The balance's coil works in a magnet pot, 36 mm across and 16 mm high. It needs a cover against the magnet's stray field that also carries a circuit board. Datum: the pot's axis, level with the chassis seats.

- Seats with M3 threads: 30 mm left and right; room ends at 35 mm.
- Flexure block: 21 mm in front.
- Lever fork, 24.5 mm wide: runs over the pot from front to rear, top at 31 mm.
- Its vane, 1.2 x 8 mm: rises 11.7 mm right of the axis into a light barrier with its underside at 36 mm. Both move at most 0.3 mm up and down.
- Board: underside at 46 mm, on M3 screws 15 mm left and right, 14 mm front and rear.
- Sensor leads: through a bought grommet for a 5 mm hole, 16 mm left, 7 mm behind.

Dry, room temperature; 4,000 a year.

Stray field is held back by giving it an easier path, so the cover is soft steel, DC01; aluminium would let the field through. It is laser-cut from 1.2 mm sheet, bent to a hat section and zinc-plated against rust.

Front and rear stay open for the fork. At 38 mm long the hood covers the pot with 1 mm over at each end, and 44 mm between its walls leaves 4 mm on either side of the pot.

The height is tight. The roof's underside at 34 mm clears the fork by 3 mm, and its upper face stays 0.8 mm under the light barrier. A 4 x 11 mm window leaves the vane at least 1.4 mm all round.

Four 4.2 mm holes take pressed-in M3 standoffs. These are 12 mm long and start flush with the roof's underside, so the board lies at 34 + 12 = 46 mm. All holes keep at least 2 mm from the bends, so bending doesn't distort them.

CAD program (CadQuery, mm):

```python
"""Magnet hood. Soft steel: screens the magnet and carries the cell board.

The pot's axis stands at x = 0, y = 106, and the chassis seats lie at z = 29. Front is toward -y.
"""

import cadquery as cq

SIDES = (-1, 1)
CLEAR = {1.6: 1.8, 2.2: 2.5, 3: 3.4, 4: 4.5}
pad_z = 29
land_w = 22
coil_y = 106
sheet_t = 1.21
fork_x = land_w / 2 + 0.05
vane_w = 8
vane_top = 70.5
hood_x, hood_y, hood_z, hood_foot_x, hood_screw_x = 22, (87, 125), 63, 34.5, 30
standoff_spots = [(s * 15, coil_y + v * 14) for s in SIDES for v in SIDES]
lead_spot = (-16, coil_y + 7)
lead_hole = 5


def folded(inside, outside, y0, y1, t):
    """A sheet between two front views (x, z), bent at a radius of its thickness.

    Each point is (x, z), or (x, z, radius) at a bend.
    """
    corners = inside + outside[::-1]
    sheet = (
        cq.Workplane("XZ", origin=(0, y1, 0))
        .polyline([c[:2] for c in corners])
        .close()
        .extrude(y1 - y0)
    )
    for x, z, r in (c for c in corners if len(c) > 2):
        bend = cq.selectors.NearestToPointSelector((x, (y0 + y1) / 2, z))
        sheet = sheet.edges("|Y").edges(bend).fillet(r)
    return sheet


hood_spots = [(s * hood_screw_x, coil_y) for s in SIDES]
vane_x = fork_x + sheet_t / 2
standoff_d = 4.2

foot = pad_z
t = sheet_t
inside = [
    (hood_foot_x, foot),
    (hood_x, foot, 2 * t),
    (hood_x, hood_z, t),
    (-hood_x, hood_z, t),
    (-hood_x, foot, 2 * t),
    (-hood_foot_x, foot),
]
outside = [
    (hood_foot_x, foot + t),
    (hood_x + t, foot + t, t),
    (hood_x + t, hood_z + t, 2 * t),
    (-hood_x - t, hood_z + t, 2 * t),
    (-hood_x - t, foot + t, t),
    (-hood_foot_x, foot + t),
]
hood = folded(inside, outside, *hood_y, t)

top = cq.Workplane("XY", origin=(0, 0, hood_z))
top_h = vane_top - hood_z
standoff_holes = top.pushPoints(standoff_spots).circle(standoff_d / 2).extrude(top_h)
lead = top.center(*lead_spot).circle(lead_hole / 2).extrude(top_h)
vane_slot = top.center(vane_x, coil_y).rect(4, vane_w + 3).extrude(top_h).edges("|Z").fillet(1)
screw_holes = (
    cq.Workplane("XY", origin=(0, 0, foot))
    .pushPoints(hood_spots)
    .circle(CLEAR[3] / 2)
    .extrude(sheet_t)
)

result = hood.cut(standoff_holes).cut(lead).cut(vane_slot).cut(screw_holes)
```
